- The hollow motor shaft of a robot's wrist joint, driving a 100:1 reducer at up to 3,000 rpm.
- Datum: the shaft's reducer end; distances along the axis in mm.
- Lip seal for 15 mm: up to 2.5.
- Wave generator, 17 mm bore with a flat 0.8 deep: 5.65 to 19.95.
- Bearings 6803 (17 × 26 × 5): 19.95 to 24.95 and 41.15 to 46.15, put on from opposite ends.
- Magnet ring, 26 mm bore, bonded: 26.65 to 36.65.
- Brake stack, 17 mm bore: 51.15 to 56.75, pressed apart by a 130 N spring.
- Encoder disc, 17 mm bore: 57.75 to 64.65.
- Inside runs a 12 mm cable tube that turns separately. Its bearing, 10 × 15 × 4, sits flush with the far end.
- Peak motor torque 0.9 N m.
- Generator and brake must come off again. 75 a year.

The reducer multiplies the rotor's inertia by 100², so the shaft is aluminium. The walls are thin, which calls for 7075-T6. It is turned from 30 mm bar from both ends, then the flat is milled.

A 13 mm bore clears the cable tube by 0.5 mm all round. That leaves 2 mm of wall under the 17 mm seats, 1.6 mm at the circlip grooves, about 1.2 mm under the flat, and 1 mm at the seal's nose and round the far pocket. Torque stresses these by only a few MPa.

The diameters rise toward the middle, so everything slides on from its own end. The nose is 15 mm for the seal, the seats are 17 mm, and the magnets sit on a 25.95 mm hub against a collar. Shoulders stop both bearings. Only their seats are 17.01 mm for a press fit.

Three circlip grooves hold what must come off: one below the wave generator and one on each side of the brake. At the far end a 15 mm pocket takes the tube's bearing.

The seal's lip runs on the nose at up to 2.4 m/s. In bare aluminium it would wear a groove and let the reducer's grease past, so the nose has a hard-anodised layer 0.05 mm thick, polished to Ra 0.4 or finer. Half of the layer grows outward, so the nose is turned to 14.95 mm and is 15 mm across when finished. The other seats are masked, as the layer would make them 0.05 mm too large for what slides or presses onto them.

The part in CadQuery (millimetres):

```python
"""Small rotor shaft. Its reducer end, the brief's datum, lies at z = -36.65, and +z runs to the far end. The nose is drawn as finished, with its hard-anodised layer."""

import math
import cadquery as cq

CLIP_GROOVE, CLIP_THICK, CLIP_WIDE = 16.2, 1, 1.1  # DIN 471 retaining ring: its groove's diameter, its thickness, the groove's width
STAR_T = 2
LINING_T = 1

# the small joint, J4 to J6, about its z axis: output at -z, cap at +z
face, deck = 45.65, 10
gear_back, plate_rim, plate_lip = -19, 3, 2.3
bearing, seal, tube_bearing = (17, 26, 5), (15, 21, 3), (10, 15, 4)
shaft_bore, rotor_bore = 13, 26
stack_up, stack_h, winding = 7, 8, 4
spring_h, clip_land = 1.6, 1.6

GLUE_GAP = 0.05
TIGHT = 0.006  # a bearing's seat is m5, and so much larger in radius
DRIVE_FLAT = 0.8
DRIVE_L = 12
SEAL_FLOOR = 8.5
MAGNET_OVERHANG = 1
EDGE = 0.5  # lead-in chamfer

front_bearing = gear_back + plate_lip
stack = gear_back + plate_rim + stack_up  # underside of the stator's laminations
rear_bearing = stack + stack_h + winding + 1.5
lining = deck + 4.5  # on a circlip; then star, second washer, spring and another circlip
top_clip = lining + LINING_T + STAR_T + LINING_T + spring_h
shaft_top = deck + 18


def eased(points):
    """An outline whose corners (u, v, c) are chamfered by c."""
    out = []
    for before, (u, v, *c), after in zip(points[-1:] + points[:-1], points, points[1:] + points[:1]):
        for other in (before, after) if c else ():
            share = c[0] / math.dist((u, v), other[:2])
            out.append((u + (other[0] - u) * share, v + (other[1] - v) * share))
        out += [] if c else [(u, v)]
    return out


def groove(r, z0, z1):
    """The corners of a retaining ring's groove, in a wall of radius r."""
    return [(r, z0), (CLIP_GROOVE / 2, z0), (CLIP_GROOVE / 2, z1), (r, z1)]


def race(bore, outside):
    return bore + 0.32 * (outside - bore)


# For the circlips under the wave generator, under the brake and over it. The loaded flank of each of the brake's two is the one that is measured.
generator, brake, spring = gear_back - DRIVE_L, lining - CLIP_THICK, top_clip + CLIP_THICK
grooves = [(generator - CLIP_WIDE, generator), (brake, brake + CLIP_WIDE), (spring - CLIP_WIDE, spring)]

# A nose for the lip seal, the wave generator's seat, two bearing seats with the magnets between them, the brake's seat, and a seat for the cable tube's bearing.
bore, nose, r, seat, pocket = shaft_bore / 2, seal[0] / 2, bearing[0] / 2 - 0.005, bearing[0] / 2 + TIGHT, tube_bearing[1] / 2
shoulder, hub = race(*bearing[:2]) / 2 - 0.2, (rotor_bore - GLUE_GAP) / 2
end, step, front, rear = SEAL_FLOOR + 0.5 - face, grooves[0][0] - clip_land, front_bearing + bearing[2], rear_bearing + bearing[2]
magnets, collar, floor = stack - MAGNET_OVERHANG, stack + stack_h + MAGNET_OVERHANG, shaft_top - tube_bearing[2] - 0.3

shaft_section = [
    (bore, end, 0.2), (nose, end, EDGE), (nose, step), (r, step, 0.3),
    *groove(r, *grooves[0]),
    (r, front_bearing - 0.5), (seat, front_bearing), (seat, front), (shoulder, front),
    (shoulder, magnets), (hub, magnets, EDGE), (hub, collar),
    (hub + 1.2, collar), (hub + 1.2, collar + 1.5), (shoulder, collar + 1.5),
    (shoulder, rear_bearing), (seat, rear_bearing), (seat, rear), (r, rear + 0.5),
    *groove(r, *grooves[1]),
    *groove(r, *grooves[2]),
    (r, shaft_top, 0.3), (pocket, shaft_top, 0.2), (pocket, floor), (bore, floor),
]

drive_flat = bearing[0] / 2 - DRIVE_FLAT - 0.01

piece = cq.Workplane("XZ").polyline(eased(shaft_section)).close().revolve(360, (0, 0, 0), (0, 1, 0))

# drives the wave generator
flat = (
    cq.Workplane("XY", origin=(drive_flat, 0, gear_back - 0.5 - (DRIVE_L + 3)))
    .box(5, bearing[0], DRIVE_L + 3, centered=(False, True, False))
)

result = piece.cut(flat)
```
